Design the rod of the hydraulic cylinder that raises a boom machine's tower.

- Seals and guide tape in the cylinder head suit a 63.5 mm rod.
- Inner end: sits 50 mm deep in the piston's 63.6 mm socket and is held by an M30 x 2 screw, which reaches 45 mm into the rod.
- Outer end: a structural-steel eye, whose flat seat is 75 mm from its pin.
- From the bottom of the piston's socket to the eye's pin: 1,186 mm.
- Fully out, about 1,050 mm lie between the head and the pin. The barrel is far stiffer than the rod, and about as long.
- Push up to 443 kN, pull up to 77 kN.
- The head, with its seals fitted, is slid on over the inner end.
- Outdoors, with water spray. 40 a year.

The length follows from the interfaces: 1,186 - 75 = 1,111 mm. On a 63.5 mm section of 3,167 mm², 443 kN gives 140 MPa. Buckling matters more. With the barrel taken as rigid, the pair buckles at about 570 kN fully out, 1.3 times the largest push.

That is too little. The sum is for a perfectly straight rod, and a slight bow or friction in the pins bends a real one sooner, so cylinders are usually given at least twice the push. This rod misses that, and a stronger steel wouldn't help, as it is no stiffer. A 76.2 mm rod is 2.07 times as stiff: the pair would then buckle at about 1,180 kN, 2.7 times the push.

But the rod can't grow alone. As the tower rises, the oil from this cylinder's rod side drives a second cylinder, which keeps the upright on top of the tower plumb. A 63.5 mm rod in the 165.1 mm bore leaves a ring of just the area of that cylinder's 152.4 mm bore. With a 76.2 mm rod the ring is 7.6% smaller. Over the full stroke of 865 mm the levelling cylinder would then move 66 mm less, and the upright would lean about 7.5 degrees more. The booms stop at 3.

So the rod stays at 63.5 mm and the miss stays open. I put the choice to the lead engineer, and no rod should be made before it is settled. A 76.2 mm rod needs a new head with its seals and guide tape. Its ends must be turned down to 63.5 mm, to fit the piston's socket and to leave room on the eye's seat for the weld. It also needs one of two changes:

- A bore of 170.4 mm in this cylinder, with a new barrel and piston. At the same pressure its push grows to about 472 kN, so the pair buckles at 2.5 times the push, and the pins and their mounts must be checked for the larger force.
- A bore of 146.5 mm in the levelling cylinder, with a new barrel, piston and head there. The push here stays at 443 kN, but the levelling cylinder loses 7.6% of its own.

I'd take the first, because it leaves the levelling cylinder alone.

I use S355 bar, sawn to length, because the eye is welded straight to the outer end and this steel welds without trouble. Hard chrome gives the seals a smooth surface that resists rust and grit.

The inner end has a blind M30 x 2 thread, 51 mm deep, so the screw can't bottom before it clamps the piston. That end is also ground to a lead-in of 15 degrees, taking 0.5 mm off the radius. A sawn edge would cut the rod seal as the head slides on.

The part in CadQuery (millimetres):

```python
"""Tower lift rod. Its inner end is ground to a lead-in, and enters the head from outside, so that it meets the rod seal heel first."""

import math
import cadquery as cq

TOWER_ANGLE = 77.5
TOWER_FOOT, LIFT_FOOT = (830, 1610), (420, 1080)
LIFT_PIN = (1805, -471)
CYLINDERS = {
    "tower lift": dict(rod=63.5, neck=75, cap=70, bolt=(30, 75)),
}
LIFT_STROKE = 865.2
SPIGOT = 10
PISTON_WEB = 30
LEAD_ANGLE = 15
ROD_LEAD = 0.5


def pin_at(frame, spot):
    return cq.Vector(*(frame * cq.Location((spot[0], 0, spot[1]))).toTuple()[0])


WORLD = cq.Location()
TOWER = (
    cq.Location((TOWER_FOOT[0], 0, TOWER_FOOT[1]))
    * cq.Location((0, 0, 0), (0, 0, 1), 180)
    * cq.Location((0, 0, 0), (0, 1, 0), -TOWER_ANGLE)
)
SPAN = (pin_at(TOWER, LIFT_PIN) - pin_at(WORLD, LIFT_FOOT)).Length
OUT = LIFT_STROKE - 2  # how far the rod is out


def lead(depth):
    """The length of a lead-in that a seal slides over."""
    return round(depth / math.tan(math.radians(LEAD_ANGLE)), 1)


name = "tower lift"

c = CYLINDERS[name]
size, length = c["bolt"]
barrel_start = c["neck"] + c["cap"]
piston_start = barrel_start + SPIGOT + OUT
rod_length, r = SPAN - c["neck"] - piston_start - PISTON_WEB, c["rod"] / 2

blank = (
    cq.Workplane("XZ")
    .polyline([(0, 0), (r - ROD_LEAD, 0), (r, lead(ROD_LEAD)), (r, rod_length), (0, rod_length)])
    .close()
    .revolve(360, (0, 0, 0), (0, 1, 0))
)

# A blind thread has three pitches of core hole under it.
pitch = 2
depth = length - PISTON_WEB + 6
core = size - pitch
end = depth + 3 * pitch
tapped = (
    cq.Workplane("XZ")
    .polyline([(0, 0), (size / 2, 0), (size / 2, depth), (core / 2, depth), (core / 2, end), (0, end + 0.3 * core)])
    .close()
    .revolve(360, (0, 0, 0), (0, 1, 0))
)

result = blank.cut(tapped)
```
